We need a catch that keeps a 5 kg battery pack in its bay. The pack slides in from behind, and staff release it with a thumb, without tools.

Measure from the pack's rear face and from the top of the steel plate above it. Over the pack's middle, in a notch 28 mm wide, the plate ends 12 mm ahead of that face; on both sides it runs on past the pack. The pack's upper edge lies 4.3 mm below the plate's top. Two M3 studs stand on the plate, 48 and 60 mm ahead of the pack's rear face, and reach 8.5 mm up. A closed door leaves 20 mm free behind the pack. In front, the 310 mm long pack stops against its connector.

The worst load comes in service, when the machine lies on its back and the pack's 49 N hang on the catch. The pack should push the catch aside by itself on the way in. Indoor use, 2,000 a year.

One moulding can be mount, spring and hook, so I use glass-filled nylon and no separate spring. A 4 mm pad sits on the two studs. From it a tongue 20 mm wide and 3 mm thick runs back over the plate, which lets it bend only upward.

The hook reaches 7.3 mm below the plate's top, so it overlaps the pack by 3 mm. To free it, the 39 mm tongue bends by 3 mm: strain 1.5 × 3 × 3/39² = 0.9 %, which this nylon stands for short times. At a modulus of 6 GPa the thumb needs about 27 N, to be tested.

The hanging pack pulls below the tongue and tends to lift it, by 49 × 7.3 × 39²/(2 × 6,000 × 45) = 1 mm. Two of the 3 mm still hold.

A slope behind the hook lets the pack lift it on entry. It ends in a thumb tab 14 mm behind the pack, which clears the door by 6 mm.

The hook has 1 mm of play behind the pack. A moulded case of 310 mm can easily be half a millimetre longer, and a hook set close behind it, with less than 0.1 mm of play, then wouldn't drop fully. The pack can slide back by that millimetre, but the connector's pins reach 10 mm into it.

The part in FreeCAD (millimetres):

```python
"""Pack latch. A thumb lifts it; the pack's own edge lifts it on the way in.
Back is +y and up is +z. The pack's rear face lies at y = 208 and its middle at x = 0; the plate's top is z = 0."""

import math
import FreeCAD as App
import Part
from FreeCAD import Vector

CLEAR = {3: 3.4, 4: 4.5, 5: 5.5, 6: 6.6, 8: 9}  # clearance holes, ISO 273
PACK_Y = (-102, 208)
PACK_LATCH_STUDS = [(0, 148), (0, 160)]


def tan(degrees):
    return math.tan(math.radians(degrees))


def rect(x0, x1, y0, y1, z):
    points = [Vector(x0, y0, z), Vector(x1, y0, z), Vector(x1, y1, z), Vector(x0, y1, z)]
    return Part.makePolygon(points + points[:1])


def pack_hook():
    end = PACK_Y[1] + 1  # play, so that the hook also drops behind a pack that is a little too long
    return [(end, 0), (end + 0.1, -7.3), (end + 2.5, -7.3), (end + 13, 1.5)]


end = pack_hook()[0][0]
profile = [(142, 0), *pack_hook(), (end + 13, 4), (end + 10, 4), (end + 3, -1), (end, 3), (170, 3), (166, 4), (142, 4)]
points = [Vector(-10, y, z) for y, z in profile]
latch = Part.Face(Part.makePolygon(points + points[:1])).extrude(Vector(20, 0, 0))

inset = (4 + 7.3) * tan(1)
drafted = Part.makeLoft([
    rect(-10, 10, 142, end + 13, -7.3),
    rect(-10 + inset, 10 - inset, 142 + inset, end + 13 - inset, 4),
], True, True)
latch = latch.common(drafted)

for x, y in PACK_LATCH_STUDS:
    latch = latch.cut(Part.makeCone(CLEAR[3] / 2, CLEAR[3] / 2 + 6 * tan(1), 6, Vector(x, y, -1)))

result = latch
Part.show(result)
```
